Top shelf of a drone's cargo carrier; latch and electronics hang from it. 60 a year.

Datum: centre of its top face; x left, y rearward, mm.
- End plates: inner faces at y ±174, M3 screws from outside at x ±12, 7 down. No access for nuts. Each has a window 134 wide, from 14 to 41 down.
- Width: 142 between corner angles (last 3 at each end), 166 over the next 12, elsewhere 172.
- Latch bracket: 2.9 screws at (21.9, 70) and (21.9, 158). The latch pulls forward with 50 N, 54 down.
- Latch lever: 3 thick, at x 0, comes up through the shelf. It sweeps from y 106 to 141.4, and the shelf must stop it at both ends.
- Modem: M3 at (0, -108), (0, -68).
- Camera: M3 at (±8, -157); its lens looks forward, 27 down.
- Cable socket: M16 at (54, 50).
- Two cables leave rearward in 11 mm grommets, x ±54, 27 down.
- The front end's lower edge, 44 down, also stops the box.

The latch sets the stiffness. Its 50 N, 54 mm below the top, tips the bracket, and with screws 88 mm apart that is 50 × 54 / 88 = 31 N up and down on the sheet. Flat 1.5 mm sheet would flex, so both long edges are folded down into ribs 10 mm high and 310 mm long.

Laser cutting puts all holes but four in place in one go, and 5052-H32 folds without cracking at an inside radius of 1.5 mm. The four are the clinch nuts' holes: their edges lie 7 - 2.1 - 3 = 1.9 mm from the bend, under the usual two thicknesses, 3 mm, and folding would pull them oval. They are cut as 3 mm pilots and drilled to 4.2 mm after folding.

The ends fold down 44 mm as flanges against the end plates. Clinch nuts in them take the screws from outside. A slot 4 mm high across the front flange lets the lens look out, and the rear flange has the two grommet holes.

The lever's slot is 6 mm wide and 35.4 mm long, so its ends are the latch's stops. Three windows with 10 mm corners save about 30 g. The ends are 140 mm wide and drop between the angles with 1 mm a side; the ribs stop short of the angles.

The model, in CadQuery:

```python
"""Carrier shelf. Built on its back, so that z points down and x to the right. Its end flanges show through the end plates' windows; the side ribs carry the latch's pull."""

import math
import cadquery as cq

CLEAR_M3 = 3.4
CLINCH_M3 = 4.2
CARRIER_L = 348
CARRIER_Z = 332
CARRIER_H = 46
GROMMET_HOLE = 11
SHELF_W, SHELF_T, SHELF_DROP, SHELF_SLOT, SHELF_SCREW = 140, 1.5, 44, 27, (12, 39)
RIB_L = 310
RIB_H = 10
LEAD_OUT_X = 54
LOOM_SOCKET = (54, 50)
LOOM_THREAD = 16
AERIAL_Y = -88
LATCH_Y = 102
LATCH_Z = 324
HOOK_T = 3
HOOK_Z = 0.4
HOOK_OPEN = 24
RELEASE_X = (-14, -4)
SERVO_EAR = -15
BRACKET_T = 10
BRACKET_SCREWS = (-56, 32)
FLIGHT_CAMERA_Y = -157
FLIGHT_CAMERA_HOLES = [(-8, 0), (8, 0)]
MODEM_Y = AERIAL_Y
MODEM_HOLES = [(0, -20), (0, 20)]
CARRIER_TOP = CARRIER_Z + CARRIER_H


def shifted(points, by):
    return [(x + by[0], y + by[1]) for x, y in points]


SHELF_HOLES = [(s * SHELF_SCREW[0], SHELF_SCREW[1]) for s in (-1, 1)]


def bent_edge(plane, inside, thickness, leg, length):
    """A right-angle bend about the plane's origin, in the quadrant of +X and -Y, and the straight leg that follows it."""
    outside = inside + thickness
    c = math.sqrt(0.5)
    return (
        cq.Workplane(plane)
        .moveTo(0, -outside)
        .threePointArc((outside * c, -outside * c), (outside, 0))
        .lineTo(outside, leg)
        .lineTo(inside, leg)
        .lineTo(inside, 0)
        .threePointArc((inside * c, -inside * c), (0, -inside))
        .close()
        .extrude(length / 2, both=True)
    )


LATCH_X = HOOK_Z + HOOK_T / 2
LATCH_SCREWS = [(LATCH_X - SERVO_EAR + BRACKET_T / 2, LATCH_Y - x) for x in BRACKET_SCREWS]
RELEASE_SLOT = (LATCH_Y - RELEASE_X[1],
                LATCH_Y - RELEASE_X[0] / math.cos(math.radians(HOOK_OPEN)) + (CARRIER_TOP - LATCH_Z) * math.tan(math.radians(HOOK_OPEN)))
SHELF_FLAT = CARRIER_L - 4 * SHELF_T


def window(at, size, radius):
    return cq.Workplane("XY").center(*at).rect(*size).extrude(SHELF_T).edges("|Z").fillet(radius)


def shelf_top():
    """Seen from below, as it lies on the brake."""
    top = cq.Workplane("XY").box(SHELF_W, SHELF_FLAT, SHELF_T, centered=(True, True, False))
    for at, size in (((0, -10), (72, 40)), ((0, -132), (72, 24)), ((32, 110), (40, 80))):
        top = top.cut(window(at, size, 10))
    # its ends stop the hook's release lever
    top = top.cut(window((0, sum(RELEASE_SLOT) / 2), (HOOK_T + 3, RELEASE_SLOT[1] - RELEASE_SLOT[0]), 0.8))
    screws = LATCH_SCREWS + shifted(MODEM_HOLES, (0, MODEM_Y)) + shifted(FLIGHT_CAMERA_HOLES, (0, FLIGHT_CAMERA_Y))
    return (
        top
        .pushPoints([(-x, y) for x, y in screws]).circle(CLEAR_M3 / 2).cutBlind(SHELF_T)
        .pushPoints([(-LOOM_SOCKET[0], LOOM_SOCKET[1])]).circle(LOOM_THREAD / 2 + 0.15).cutBlind(SHELF_T)
    )


def shelf_flange(rear):
    """The bend and the flange, with its holes."""
    s = 1 if rear else -1
    flange = bent_edge(
        cq.Plane(origin=(0, s * SHELF_FLAT / 2, 2 * SHELF_T), xDir=(0, s, 0), normal=(s, 0, 0)),
        SHELF_T, SHELF_T, SHELF_DROP - 2 * SHELF_T, SHELF_W,
    )
    # Y runs from the shelf's outer face down the flange
    face = cq.Plane(origin=(0, s * CARRIER_L / 2, 0), xDir=(s, 0, 0), normal=(0, -s, 0))
    flange = flange.cut(
        cq.Workplane(face)
        .pushPoints([(x, CARRIER_H - z) for x, z in SHELF_HOLES])
        .circle(CLINCH_M3 / 2)
        .extrude(SHELF_T)
    )
    if rear:
        openings = cq.Workplane(face).pushPoints([(-LEAD_OUT_X, SHELF_SLOT), (LEAD_OUT_X, SHELF_SLOT)]).circle(GROMMET_HOLE / 2)  # grommets
    else:
        openings = cq.Workplane(face).center(0, SHELF_SLOT).slot2D(SHELF_W - 16, 4)
    return flange.cut(openings.extrude(SHELF_T))


shelf = shelf_top()
for s in (-1, 1):
    rib = bent_edge(
        cq.Plane(origin=(s * SHELF_W / 2, 0, 2 * SHELF_T), xDir=(s, 0, 0), normal=(0, -s, 0)),
        SHELF_T, SHELF_T, RIB_H - 2 * SHELF_T, RIB_L,
    )
    shelf = shelf.union(shelf_flange(s > 0)).union(rib)

result = shelf
```
